- Air-tight link between a robot vacuum's floating roller housing and a fixed wall behind it.
- Datum: the housing's shoulder, x = 0, counted toward the wall.
- Housing side: a spigot 59 x 18 mm with 4.5 mm corners, 2.6 mm long, round an air passage of 56 x 15 mm.
- Wall side: a flat face at x = 12.3 mm round an opening of the same 56 x 15 mm.
- The housing swings 3° down and 8° up about a level axis 56.6 mm ahead of the datum and 9.5 mm below the passage's middle. The spigot rises 8 mm, sinks 3 mm and draws about 2 mm away from the wall.
- Resistance to the swing: under 50 N mm a degree, so that the housing still follows the floor.
- 13 kPa of vacuum inside; dust and hair.
- Catches on the housing, 3 mm high, stand 34 mm to either side of the middle and reach to x = 9.9 mm. They rise past the boot's sides with the housing.
- 200,000 a year.

Only 9.7 mm of length beyond the spigot has to take 8 mm of sideways movement, so the wall must fold. I use two bellows folds with a 4.4 mm pitch and flanks at 62°. The rubber is EPDM of 30 Shore A, 0.8 mm thick. I estimate 42 N mm a degree for the bare folds. The swing mostly shears the boot's short sides, and the ring that follows holds fast 1 mm of two of their four flanks of 4.7 mm, so with it I count on 42 x 18.8 / 16.8 = 47 N mm a degree. This and the hold against 13 kPa are to be tested, with the ring in place.

By themselves, the long walls are too soft for 13 kPa. A strip of 7.9 mm between cuff and flange, with E = 1.1 MPa, gives way by p L⁴ / (384 E I) = 0.013 x 7.9⁴ / (384 x 1.1 x 0.043) = 2.8 mm, and the folds about double that. Roughly 5 mm from above and 5 mm from below would leave a third of the passage's height. So a closed ring of 1 mm stainless spring wire lies in the outer groove between the two folds. It is bonded in all round, since the vacuum pulls the groove away from it. The ring is a piece of its own, bent and butt-welded, 62.5 x 21.5 mm outside with 6.25 mm corners. At that size the wire rests on both flanks of the groove, so the boot needs no other seat for it, and the program below builds the boot alone.

The longer strip beside the ring is 4.2 mm and gives way by 2.8 x (4.2 / 7.9)⁴ = 0.2 mm, its fold by about double that. The ring itself is a frame of 61.5 x 20.5 mm that carries 0.013 x 7.9 / 2 = 0.051 N/mm. Its corners take 0.051 x (61.5² - 61.5 x 20.5 + 20.5²) / 12 = 12.5 N mm, and its long sides bow in by (5 x 0.051 x 61.5⁴ / 384 - 12.5 x 61.5² / 8) / (190,000 x 0.049) = 0.4 mm. Together that is about 0.8 mm from above and from below, which leaves 13 mm of the passage's 15.

The crests stand 5.8 mm outside the passage. That makes the boot 67.6 mm wide and leaves 0.2 mm to each catch as the housing rises, so a boot at the wide end of its tolerance may brush them. Inside, the valleys come level with the passage, so they do not narrow it.

The cuff is 1.1 mm smaller than the spigot each way and is stretched over it. The other end is a thicker flange that lies on the wall. Both ends are bonded, since the swing would work a loose end open.

It is pressed between two halves round a mandrel, and the soft folds strip off it. The ring is then slipped on over the cuff and the first fold, which is soft enough to be pressed in, before the boot goes on the housing.

The part in build123d (millimetres):

```python
"""Suction boot. A bellows of 30 Shore A with walls of 0.8: its cuff is stretched over the neck, and both ends are bonded, so they stay shut as the housing floats.
A ring of 1 mm stainless wire, bonded into the groove between the folds, keeps the long walls from being sucked in; it is a piece of its own and not drawn here.
Drawn in the robot's coordinates: the housing's shoulder is at x = -52.6, the wall lies toward -x, and the passage's middle is at y = 0, z = 28.5."""

from build123d import *

SIDES = (1, -1)  # a fold's two flanks: toward the housing, toward the wall
DRAFT = 0.7
BAY_X = -67
NECK_X, NECK_Y, NECK_Z = (-55.2, -52.6), 28, (21, 36)
BOOT_FOLDS, BOOT_PITCH, CUFF = (-57.1, -61.5), 4.4, 0.95


def rect(x0, x1, y0, y1, r=0):
    with BuildSketch() as sketch:
        with Locations(((x0 + x1) / 2, (y0 + y1) / 2)):
            Rectangle(abs(x1 - x0), abs(y1 - y0))
        if r:
            fillet(sketch.vertices(), r)
    return sketch.sketch


def prism(sketch, z0, z1, draft=DRAFT):
    """The sketch at z0, drawn in by the draft on its way to z1."""
    way, solids = 1 if z1 > z0 else -1, []
    for face in sketch.faces():
        solid = Solid.extrude(Pos(0, 0, z0) * face, (0, 0, z1 - z0))
        if draft:
            walls = [f for f in solid.faces() if abs(f.normal_at().Z) < 0.5]
            solid = solid.draft(walls, Plane((0, 0, z0), z_dir=(0, 0, way)), draft)
        solids.append(solid)
    return solids[0] if len(solids) == 1 else Part(solids)


def along_x(sketch, x0, x1, draft=0):
    """The sketch is drawn in y and z."""
    return Plane.YZ.location * prism(sketch, x0, x1, draft)


def cut(*solids):
    add(list(solids), mode=Mode.SUBTRACT)


def mouth(g=0):
    return rect(-NECK_Y - g, NECK_Y + g, NECK_Z[0] - g, NECK_Z[1] + g, 3 + g)


def bellows(crest, cuff, flange):
    """Folds, cuff and flange, each as far outside the neck's bore as given."""
    last = BOOT_FOLDS[-1] - BOOT_PITCH / 2
    folds = [along_x(mouth(crest), x, x + s * BOOT_PITCH / 2, 62) for x in BOOT_FOLDS for s in SIDES]
    return [*folds, along_x(mouth(cuff), NECK_X[1], NECK_X[0] - 0.4), along_x(mouth(flange), last + 0.2, BAY_X + 2.1)]


def boot_bore():
    return bellows(4.1, CUFF, 0.5)


with BuildPart() as boot:
    add(bellows(5.8, 2.3, 2.6))
    cut(*boot_bore())

result = boot.part
```
